A desk abacus needs 2,000 left-hand side pieces a year to join its top and bottom rails and hold one end of the bar that divides the beads. Heights are from the lower rail's outer face and depths from the rails' front edge: the rails are 6.5 mm thick and 33 mm deep, have outer faces at 0 and 107 mm, 45° mitres and fronts rounded to 4 mm, and each sends a 4 mm finger, centred 14.5 mm back, through this piece; the bar sends through two tenons, 6 mm high by 3.5 mm deep with 1.2 mm corners, centred 78.75 mm up and 9.75 and 15.75 mm back; and a glued 3 mm panel, with its front face 24 mm back, enters the inner face by 2.5 mm. Pushed on sideways last, it carries 100 N from the upper rail and 50 N from the bar, 4.5 mm back.

Everything enters this piece from one side, so all its joints run straight through or open inwards. It is cherry, 6.5 mm thick like the rails so that the mitres meet at 45°, with the grain running up its height.

The notches for the fingers are 4.1 mm wide. The two mortises are 6.1 × 3.6 mm, with the 1.2 mm corners that a small router cutter leaves and the tenons fill. The bar's 50 N acts forward of both tenons, so beside this end the front one takes up to 50 × 11.25 / 6 = 94 N, about 4 MPa on 3.5 × 6.5 mm.

The panel's groove is 3.2 mm wide and 3 mm deep, and runs out inside the mitres, where it is hidden. The front edge carries the rails' 4 mm rounding and swells forward 2.3 mm at mid-height on a 550 mm radius. That curve leaves steps of about 0.3 mm at the mitres, to be sanded flush after gluing.

The part in CadQuery (millimetres):

```python
"""Left end. x runs from mid-height towards the lower rail, and y back from the rails' front edge."""

from math import sqrt
import cadquery as cq

HEIGHT = 107
DEPTH = 33
WALL = 6.5
CROWN_R = 4  # rounded front edge
EDGE_R = 1.5  # outer corners, and the rear edges
SWELL_R = 550  # the front edge of each end swells forward between the mitres
SWELL_Y = sqrt(SWELL_R**2 - ((HEIGHT - WALL) / 2) ** 2)
SWELL = SWELL_R - SWELL_Y
FINGER_W, FINGER_Y = 4, 14.5  # each mitre is locked by a finger of the rail, which runs through the end
CORNER_R = 1.2  # corners of tenons and mortises
GLUE = 0.1  # whole play of a finger or tenon, a push fit; shoulders and mitres close
BEAM_T = 6.5
BEAM_Z = 75.5
TENON_W, TENON_T, TENON_YS = 3.5, 6, (9.75, 15.75)  # twin tenons run through each end
MORTISE_X = BEAM_Z + (BEAM_T - HEIGHT) / 2
BACK_Y = 24  # the back's ends are covered, and leave no seam on the sides
GROOVE_W, GROOVE_DEPTH = 3.2, 3
FROM_FRONT = (True, False, False)


def mitred_section(length):
    """The section of a board along x, with rounded outer corners cut by the mitres."""
    corner = EDGE_R * (1 - sqrt(0.5))
    return (
        cq.Workplane("XZ")
        .moveTo(0, 0)
        .lineTo(length / 2 - EDGE_R, 0)
        .tangentArcPoint((length / 2 - corner, corner), relative=False)
        .lineTo(length / 2 - WALL, WALL)
        .lineTo(0, WALL)
        .mirrorY()
    )


def grooved_board(length):
    """A side of the frame along x, outer face on z = 0, with its ends mitred."""
    groove = cq.Workplane(origin=(0, BACK_Y, WALL - GROOVE_DEPTH)).box(
        length, GROOVE_W, GROOVE_DEPTH, centered=FROM_FRONT
    )
    return (
        cq.Workplane(origin=(0, -SWELL, 0))
        .box(length, DEPTH + SWELL, WALL, centered=FROM_FRONT)
        .edges("|X and >Y")
        .fillet(EDGE_R)
        .intersect(mitred_section(length).extrude(DEPTH, both=True))
        .cut(groove)
    )


def crown_waste(y):
    """The ring that is cut away in front of a crown at depth y."""
    edge_y = y + CROWN_R - sqrt(CROWN_R**2 - (WALL / 2) ** 2)
    return (
        cq.Workplane("YZ")
        .moveTo(y - CROWN_R, 0)
        .lineTo(edge_y, 0)
        .threePointArc((y, WALL / 2), (edge_y, WALL))
        .lineTo(y - CROWN_R, WALL)
        .close()
        .revolve(360, (SWELL_Y, 0), (SWELL_Y, 1))
    )


hand = -1

fingers = (
    cq.Workplane()
    .pushPoints([(-HEIGHT / 2, FINGER_Y), (HEIGHT / 2, FINGER_Y)])
    .rect(2 * WALL + GLUE, FINGER_W + GLUE)
    .extrude(WALL)
)
mortises = (
    cq.Workplane()
    .pushPoints([(hand * MORTISE_X, y) for y in TENON_YS])
    .rect(TENON_T + GLUE, TENON_W + GLUE)
    .extrude(WALL)
    .edges("|Z")
    .fillet(CORNER_R)
)

result = grooved_board(HEIGHT).cut(crown_waste(-SWELL)).cut(fingers).cut(mortises)
```
